Where a robot's forearm meets its wrist, the cable bundle must be gripped, so that it twists in the long forearm and not at the motor plugs. The grip is a bought M25 × 1.5 cable gland with a lock nut; I need the wall that holds it, on the joint's axis.

The wall goes into a 140 mm bore in the wrist, against a shoulder 16 mm deep. The shoulder is open in the middle, 106 mm across, and has four M5 threads on a 122 mm circle. The forearm's spigot fills the first 6 mm of the same bore, which leaves 10 mm for the wall and its screw heads.

The bundle turns half a turn each way and pulls only lightly. The place is dry, but the wall's wrist side is open to the surrounding air through the motor's pocket. 200 a year.

Only a light twist and pull reach this wall, and there are 10 mm of depth for it. A flat disc of 2 mm S235 sheet does the job: with 5 mm screw heads it takes 7 mm and leaves 3 to the forearm's spigot.

The disc is 138 mm across, so it drops into the 140 mm bore with 1 mm to spare all round. The screws set its place, and it needs no fit. Its rim rests on 16 mm of shoulder.

A 25.4 mm hole in the centre takes the gland's thread, and the lock nut clamps the sheet. On the axis, the bundle only twists as the joint turns and isn't swung about. Four 5.5 mm holes clear the M5 screws.

All of it is one laser-cut outline with no bends. Zinc plating is enough against rust in a dry place, even with one face open to the air.

The model, in CadQuery:

```python
"""Bulkhead."""

import math
import cadquery as cq


def polar(r, angle):
    return r * math.cos(math.radians(angle)), r * math.sin(math.radians(angle))


def ring(count, pitch_d):
    return [polar(pitch_d / 2, 180 / count + 360 * k / count) for k in range(count)]


CLEARANCE = {3: 3.4, 4: 4.5, 5: 5.5, 6: 6.6, 8: 9, 10: 11, 12: 13.5, 16: 17.5}
WRIST_PILOT = 140
BULKHEAD_SPOTS = ring(4, 122)
COVER_SHEET = 2

GLAND_HOLE = 25.4  # M25

result = (
    cq.Workplane("XY")
    .circle((WRIST_PILOT - 2) / 2)
    .circle(GLAND_HOLE / 2)
    .pushPoints(BULKHEAD_SPOTS)
    .circle(CLEARANCE[5] / 2)
    .extrude(COVER_SHEET)
)
```
